Four of these in each hand, forty a year, join an inflatable rubber finger joint to a hollow palm.

Take the joint's end face as datum, with heights from the finger's flat palm side. That face is a D, 18 mm wide and 15 high. An air stub, 5 mm in diameter and 5 long, sticks out of it at a height of 9.3. A woven tape, 8 x 0.3 mm, comes out at a height of 1 to 1.3 with a 5 mm tail that has to be anchored. A 3 mm air tube arrives from inside the palm and plugs into the stub.

The palm's wall is 3 mm thick, with a slot 11.4 wide and 14.2 high that is open at the top until a cover closes it. The base should drop in and need no tools. It carries 0.16 N m of bending at most, with 15 N of pull in the tape. Indoor use, up to 35 °C.

Dropping into an open slot suggests a spool: a plate in front of the wall, a neck through it and a flange behind. The neck is 11 mm wide, 14 high and 3.4 long, so it has 0.4 mm of play on the 3 mm wall. The flange is 15 wide and 2 thick, too wide to pull through.

I print it in PLA filament, lying on its palm side, so that the pull on the neck runs along the layers. At the neck's weakest section, where stub and tape pass, 0.16 N m gives about 0.5 MPa.

The front plate repeats the joint's D. Its face is set back 0.4 mm for a film of sealant, with a dovetail bed 0.8 deep that locks the film in. A slot 5.2 deep takes the tape's tail in epoxy. The stub's bore is 5.4 across, and a 3.4 mm hole behind it lets the tube through.

CAD program (CadQuery, mm):

```python
"""Finger base."""

import cadquery as cq

WALL = 3
PLAY = 0.2  # on each side of a printed fit
LEAD_IN = 0.5
FINGER_W, FINGER_T = 18, 15
FINGER_R = FINGER_W / 2
CROWN_Z = FINGER_T - FINGER_R
BASE_T = 3
FILM_T = 0.4  # sealant over the whole of each end plate
BED_RIM, BED_LIP, BED_UNDERCUT, BED_T, BED_Z = 1.6, 0.4, 0.4, 0.8, 3  # the dovetail bed that locks it to the base
BASE_NECK_W, BASE_FLANGE_W, BASE_FLANGE_T, BASE_H, BASE_CHAMFER = 11, 15, 2, 14, 0.4
TUBE_D = 3
TUBE_SOCKET_D = TUBE_D + 2 * PLAY  # sealant fills the gap
STUB_D = 5
STUB_L = 5
INLET_Z = 9.3
TAPE_W, TAPE_T, TAPE_Z, TAPE_TAIL = 8, 0.3, 1, 5  # woven tape in the joint's floor, which keeps its length and ties it to the base


def finger_section(inset=0, floor=None, x=0):
    """The D of a digit, across x."""
    r, z = FINGER_R - inset, inset if floor is None else floor
    return (
        cq.Workplane("YZ", origin=(x, 0, 0))
        .moveTo(r, CROWN_Z)
        .lineTo(r, z)
        .lineTo(-r, z)
        .lineTo(-r, CROWN_Z)
        .threePointArc((0, CROWN_Z + r), (r, CROWN_Z))
        .close()
    )


def tail_slot():
    """The tape's tail is bonded in this slot."""
    return (
        cq.Workplane("YZ", origin=(0, 0, TAPE_Z + TAPE_T / 2))
        .rect(TAPE_W + 2 * PLAY, TAPE_T + 2 * PLAY)
        .extrude(-(TAPE_TAIL + PLAY))
    )


def sealant_room():
    """The film on an end plate and its dovetail bed, with the lead-in of the stub's socket."""
    mouth = finger_section(BED_RIM, BED_Z, -(FILM_T + BED_LIP))
    bottom = finger_section(BED_RIM - BED_UNDERCUT, BED_Z - BED_UNDERCUT, -(FILM_T + BED_T))
    dovetail = cq.Solid.makeLoft([mouth.val(), bottom.val()])
    lead_in = cq.Solid.makeCone(
        STUB_D / 2 + LEAD_IN,
        STUB_D / 2,
        LEAD_IN,
        pnt=cq.Vector(-FILM_T - BED_T, 0, INLET_Z),
        dir=cq.Vector(-1, 0, 0),
    )
    return (
        finger_section()
        .extrude(-FILM_T)
        .union(finger_section(BED_RIM, BED_Z).extrude(-(FILM_T + BED_LIP)))
        .union(cq.Workplane(obj=dovetail))
        .union(cq.Workplane(obj=lead_in))
    )


def joint_seat():
    """What an end plate leaves free for its actuator: room for the sealant, the tape's tail and the stub."""
    stub = cq.Workplane("YZ", origin=(0, 0, INLET_Z)).circle(STUB_D / 2 + PLAY).extrude(-(STUB_L + PLAY))
    return sealant_room().union(tail_slot()).union(stub)


def make_finger_base():
    """The plate stands before the palm's wall and the flange behind it."""
    neck = WALL + 2 * PLAY
    length = BASE_T + neck + BASE_FLANGE_T
    flange_part = (
        cq.Workplane("XY", origin=(-length, 0, 0))
        .box(BASE_FLANGE_T, BASE_FLANGE_W, BASE_H, centered=(False, True, False))
        .edges("|Z")
        .fillet(LEAD_IN)
    )
    neck_part = cq.Workplane("XY", origin=(-BASE_T - neck, 0, 0)).box(
        neck, BASE_NECK_W, BASE_H, centered=(False, True, False)
    )
    base = (
        finger_section()
        .extrude(-BASE_T)
        .union(flange_part.union(neck_part))
        .edges("|X")
        .edges("<X")
        .chamfer(BASE_CHAMFER)
        .cut(joint_seat())
    )
    tube_socket = cq.Workplane("YZ", origin=(0, 0, INLET_Z)).circle(TUBE_SOCKET_D / 2).extrude(-(length + 1))
    return base.cut(tube_socket)


result = make_finger_base()
```
